A palm-sized toy quadcopter needs a top for its body, through which the user also works the power switch. Measured from the floor midway between the rotors (x left, y to the tail, z up), it stands on a deck at z = 30.2 in a seat 80.4 mm long and 42 wide at the waist; 1.4 mm screws come from below at (0, 35.5) and at (±8.2, −33.7), where it must also press on two ears at z = 25.4. The switch ends at (0, 19.6, 34.0), moves 0.25 mm at 1.6 N and may be pressed with 30 N; a foam pad needs a seat at (5.6, 13, 32), and a coloured panel 1 mm thick, 47 × 37 mm, must lie flush on the back with screws from inside into its 3.2 mm bosses, which end at (0, −18, 32.8) and (0, 9, 34.7), and with room for its gate pad, 2.6 mm wide, which hangs under its right rim at y = −0.3, from x = −16.9 outward and down to z = 30.9, in 200,000 aircraft a year.

I mould it in ABS, which holds its shape over a long visible seam, with a 1.1 mm wall.

A separate button would need a guide and a spring. Instead a 0.5 mm slit frees a tongue in the wall, and a plunger under it stops 0.2 mm above the switch. The press is then 0.45 mm. The neck is thinned to 0.95 mm from below; as a flat strip about 5 mm wide and 8 long it takes some 2 N, on top of the switch's 1.6. Most of a hard press goes on into the switch, but not all: the plunger stands 1.4 mm ahead of the button's middle, so of 30 N there the switch takes about 20 and the neck 10. With the bend of the press itself that makes some 50 MPa at the neck's root. ABS breaks in bending at about 65, so the neck bears such a press now and then, but with little to spare.

The panel lies in a bed 1.1 mm deep with a 0.2 mm seam round it. Two cups reach down from the bed for its screws, and a third carries the foam. The nose bosses run down to the ears and clamp them. The pilot holes at nose and tail are cored right up to the wall, so that no thick lump sinks the outer face.

CAD program (build123d, mm):

```python
"""Cover."""

from functools import cache
from math import radians, tan
from build123d import *

WALL = 1
DRAFT = 1
BLADE_DRAFT = 0.7  # on ribs, pins and blades of the moulds
PLAY = 0.1
DECK_Z = 30.2
SPLIT_Z = 24.4
WAIST_X = 22.8
BACK = [(-42, 12, 30.7, 60), (-32, 10.4, 34.5, 58), (-22, 9.3, 37, 55), (-12, 8.5, 38.6, 46), (-2, 7.9, 39.4, 37),
        (8, 7.7, 39.6, 36), (18, 8, 38.9, 42), (29, 8.7, 37.4, 51), (41, 9.4, 35.3, 52)]
BACK_CROWN, FLANK_BULGE, BACK_BASE_Z = 0.6, 0.02, 24.5
COVER_PLAN = [(0, -40.4, 0), (12.2, -39.2, 1), (12.3, -30, 0), (13, -22, 0), (14, -15.2, 0), (15.9, -9.5, 0), (18.8, -4.7, 0),
              (20.7, -0.3, 0), (20.5, 3.7, 0), (18, 7.6, 0), (15.5, 12.8, 0), (13.6, 21.5, 0), (12.6, 30, 0), (12.5, 36.9, 1), (0, 39.6, 0)]
CANOPY_PLAN = [(0, -24.6, 0), (9.3, -23.6, 1), (11, -22.4, 1), (11.6, -17.4, 0), (12.8, -11.5, 0), (15.6, -6.5, 0), (18, -2.6, 0),
               (18.5, 1.2, 0), (16.8, 5.1, 0), (14.3, 8.8, 0), (12.3, 14.5, 0), (11.3, 20.6, 1), (8.5, 22.6, 1), (5.8, 21.7, 1), (4.4, 15.6, 1), (0, 15.6, 0)]
SEAM = 0.2
COVER_WALL = 1.1
LEDGE = 1.1  # depth of the canopy's bed
BED_WINDOW_Y, BED_WINDOW = -3, (16.6, 8.2)
GATE_PAD_Y = -0.3
GATE_PAD_W = 2.6
GATE_ROOM = 0.6
BUTTON_Y, BUTTON_W, BUTTON_L, BUTTON_R, BUTTON_SLIT = 21, 6.2, 5.6, 1.3, 0.5
EMBLEM_R, EMBLEM_LINE, EMBLEM_DEPTH = 1.6, 0.5, 0.15
BUTTON_NECK, BUTTON_ROOT = (2.1, BUTTON_Y + BUTTON_L / 2), (2.9, 27.5)
PLUNGER_D = 1.6
PLUNGER_GAP = 0.2
BUTTON_T = 0.95
PILOT_D = 1.1
CLEAR_D = 1.6
BOSS_D = 3.2
TIP_ROOM = 0.5
NOSE_SCREWS = [(8.2, -33.7), (-8.2, -33.7)]
TAIL_SCREW = (0, 35.5)
NOSE_PILOT_L, TAIL_PILOT_L = 7.2, 5.2  # cored up to the cover's wall, so that it doesn't sink
CANOPY_SCREWS = [(0, -18, 32.8), (0, 9, 34.7)]  # with the height of the boss's end
BOARD_Z, BOARD_T = 28.2, 0.8
BOARD_TOP = BOARD_Z + BOARD_T
SWITCH_Y = 19.6
SWITCH_H = 5
BAROMETER_AT = (5.6, 13)
FOAM_T = 3
FOAM_SEAT_Z = BOARD_TOP + FOAM_T


def rib(x, y, width, length, z0, z1, draft=BLADE_DRAFT):
    """A block that has its full size at z0 and narrows toward z1."""
    lean = abs(z1 - z0) * tan(radians(draft))
    way = 1 if z1 > z0 else -1
    plane = Plane((x - width / 2, y + way * length / 2, z0), x_dir=(1, 0, 0), z_dir=(0, -way, 0))
    return Solid.make_wedge(width, abs(z1 - z0), length, lean, lean, width - lean, length - lean, plane)


def post(x, y, diameter, z0, z1, draft=BLADE_DRAFT):
    """A round boss that has the given diameter at its end z1 and widens toward its root z0."""
    root = diameter / 2 + abs(z1 - z0) * tan(radians(draft))
    plane = Plane((x, y, z0), z_dir=(0, 0, 1 if z1 > z0 else -1))
    return Solid.make_cone(root, diameter / 2, abs(z1 - z0), plane) if draft else Solid.make_cylinder(root, abs(z1 - z0), plane)


def pilot(x, y, z, way, depth):
    """The hole for a screw that enters at z and goes up (1) or down (-1), with its lead-in."""
    plane = Plane((x, y, z), z_dir=(0, 0, way))
    return Solid.make_cylinder(PILOT_D / 2, depth + TIP_ROOM, plane).fuse(Solid.make_cone(CLEAR_D / 2, PILOT_D / 2, 0.3, plane))


def symmetric(half, inset):
    """The corners of an anticlockwise outline, given by one half, moved inward."""
    ring = half + [(-x, y, corner) for x, y, corner in half[::-1] if x]
    moved = []
    for before, (x, y, corner), after in zip(ring[-1:] + ring[:-1], ring, ring[1:] + ring[:1]):
        a = Vector(before[1] - y, x - before[0]).normalized()
        b = Vector(y - after[1], after[0] - x).normalized()
        moved.append((Vector(x, y) + (a + b) * (inset / (1 + a.dot(b))), corner))
    return moved


def outline(half, inset, plane):
    """A symmetric face: lines, arcs and splines run from corner to corner."""
    ring = symmetric(half, inset)
    corners = [k for k, (_, corner) in enumerate(ring) if corner]
    edges = []
    for start, end in zip(corners, corners[1:] + [corners[0] + len(ring)]):
        run = [ring[k % len(ring)][0] for k in range(start, end + 1)]
        if (run[1] - run[0]).cross(run[-1] - run[0]).length < 1e-6:
            edges.append(Edge.make_line(run[0], run[-1]))
        else:
            edges.append(Edge.make_three_point_arc(*run) if len(run) == 3 else Edge.make_spline(run))
    return plane * Face(Wire(edges))


@cache
def back(depth):
    """The arched back with its two flanks, or what lies that far under its skin."""
    sections = []
    for y, x, z, slope in BACK:
        fall = z - BACK_BASE_Z
        run = fall / tan(radians(slope))
        belly = (x + run / 2 + FLANK_BULGE * fall, z - fall / 2 + FLANK_BULGE * run, 0)
        half = [(x + run, BACK_BASE_Z, 1), belly, (x, z, 1), (0, z + BACK_CROWN, 0)]
        sections.append(outline(half, depth, Plane.XZ.offset(-y)).outer_wire())
    return Solid.make_loft(sections)


@cache
def cover_prism(inset, z0=DECK_Z, height=12):
    lean = height * tan(radians(DRAFT))
    ends = [outline(COVER_PLAN, inset + more, Plane.XY.offset(z)).outer_wire() for more, z in ((0, z0), (lean, z0 + height))]
    return Solid.make_loft(ends, ruled=True)


@cache
def canopy_prism(inset):
    return Solid.extrude(outline(CANOPY_PLAN, inset, Plane.XY.offset(DECK_Z - 2)), (0, 0, 16))


def cover_room(wall):
    """The room under the cover, rounded where its walls meet; it is lower under the canopy's bed."""
    with BuildPart() as bed:
        add(canopy_prism(-SEAM - wall))
        add(back(LEDGE + wall), mode=Mode.SUBTRACT)
    with BuildPart() as room:
        add(back(wall))
        add(cover_prism(wall, DECK_Z - 1), mode=Mode.INTERSECT)
        fillet(room.edges().filter_by(lambda edge: edge.center().Z > DECK_Z - 1 + PLAY), wall / 2)
        add(bed.part, mode=Mode.SUBTRACT)
    return room.part


def button_slit():
    """It frees the power button, which hangs on the cover by its neck."""
    with BuildSketch() as slit:
        for grow, mode in ((BUTTON_SLIT / 2, Mode.ADD), (-BUTTON_SLIT / 2, Mode.SUBTRACT)):
            with Locations((0, BUTTON_Y)):
                RectangleRounded(BUTTON_W + 2 * grow, BUTTON_L + 2 * grow, BUTTON_R + grow, mode=mode)
            neck = [(BUTTON_NECK[0] + grow - 0.2, BUTTON_NECK[1] - 1), (BUTTON_ROOT[0] + grow, BUTTON_ROOT[1])]
            Polygon(*neck, *[(-x, y) for x, y in neck[::-1]], align=None, mode=mode)
    return slit.sketch


def emblem():
    """The power sign sunk in the button: an open ring and a bar."""
    with BuildSketch(Plane.XY.offset(DECK_Z)) as sign:
        with Locations((0, BUTTON_Y)):
            Circle(EMBLEM_R + EMBLEM_LINE / 2)
            Circle(EMBLEM_R - EMBLEM_LINE / 2, mode=Mode.SUBTRACT)
        with Locations((0, BUTTON_Y - EMBLEM_R + EMBLEM_LINE)):
            Rectangle(3.4 * EMBLEM_LINE, 2 * EMBLEM_R, mode=Mode.SUBTRACT)
            SlotOverall(1.4 * EMBLEM_R, EMBLEM_LINE, rotation=90)
    with BuildPart() as sunk:
        extrude(sign.sketch, amount=12)
        add(back(EMBLEM_DEPTH), mode=Mode.SUBTRACT)
    return sunk.part


CUPS = [*CANOPY_SCREWS, (*BAROMETER_AT, FOAM_SEAT_Z + WALL)]


@cache
def make_cover():
    top = DECK_Z + 12
    with BuildPart() as ledge:
        add(back(LEDGE))
        with Locations((0, GATE_PAD_Y, DECK_Z - 1)):
            Box(WAIST_X, GATE_PAD_W + 2 * GATE_ROOM, 12, align=(Align.MAX, Align.CENTER, Align.MIN), mode=Mode.SUBTRACT)
    with BuildPart() as bed:
        add(canopy_prism(-SEAM))
        add(ledge.part, mode=Mode.SUBTRACT)
    with BuildPart() as fittings:
        for x, y in NOSE_SCREWS:
            add(post(x, y, BOSS_D - 0.1, top, SPLIT_Z + WALL, 0.6))
        add(post(*TAIL_SCREW, BOSS_D, top, DECK_Z))
        add(post(0, SWITCH_Y, PLUNGER_D, top, BOARD_TOP + SWITCH_H + PLUNGER_GAP))
        for x, y, z in CUPS:
            add(post(x, y, BOSS_D + 2.2, top, z - WALL))
        add(back(WALL / 2), mode=Mode.INTERSECT)
    with BuildPart() as relief:  # the button's tongue is thinned from below, so that it bends easily
        start, end = SWITCH_Y + PLUNGER_D / 2, BUTTON_ROOT[1] + 1.5
        add(rib(0, (start + end) / 2, BUTTON_W + 2, end - start, DECK_Z, top, 3))
        add(back(BUTTON_T), mode=Mode.INTERSECT)
    with BuildPart() as cover:
        add(back(0))
        add(cover_prism(0), mode=Mode.INTERSECT)
        add(cover_room(COVER_WALL), mode=Mode.SUBTRACT)
        add(relief.part, mode=Mode.SUBTRACT)
        add(fittings.part)
        add(emblem(), mode=Mode.SUBTRACT)
        # the canopy's bed, with a window, two cups for its screws and one that carries the barometer's foam
        add(bed.part, mode=Mode.SUBTRACT)
        with BuildSketch(Plane.XY.offset(DECK_Z)):
            with Locations((0, BED_WINDOW_Y)):
                Ellipse(*BED_WINDOW)
            add(button_slit())
        extrude(amount=top - DECK_Z, mode=Mode.SUBTRACT)
        for x, y, z in CUPS:
            add(post(x, y, BOSS_D + 0.3, top, z), mode=Mode.SUBTRACT)
        for x, y, z in CANOPY_SCREWS:
            add(post(x, y, CLEAR_D, z - WALL, z, 0), mode=Mode.SUBTRACT)
        for x, y in NOSE_SCREWS:
            add(pilot(x, y, SPLIT_Z + WALL, 1, NOSE_PILOT_L), mode=Mode.SUBTRACT)
        add(pilot(*TAIL_SCREW, DECK_Z, 1, TAIL_PILOT_L), mode=Mode.SUBTRACT)
    return cover.part


result = make_cover()
```
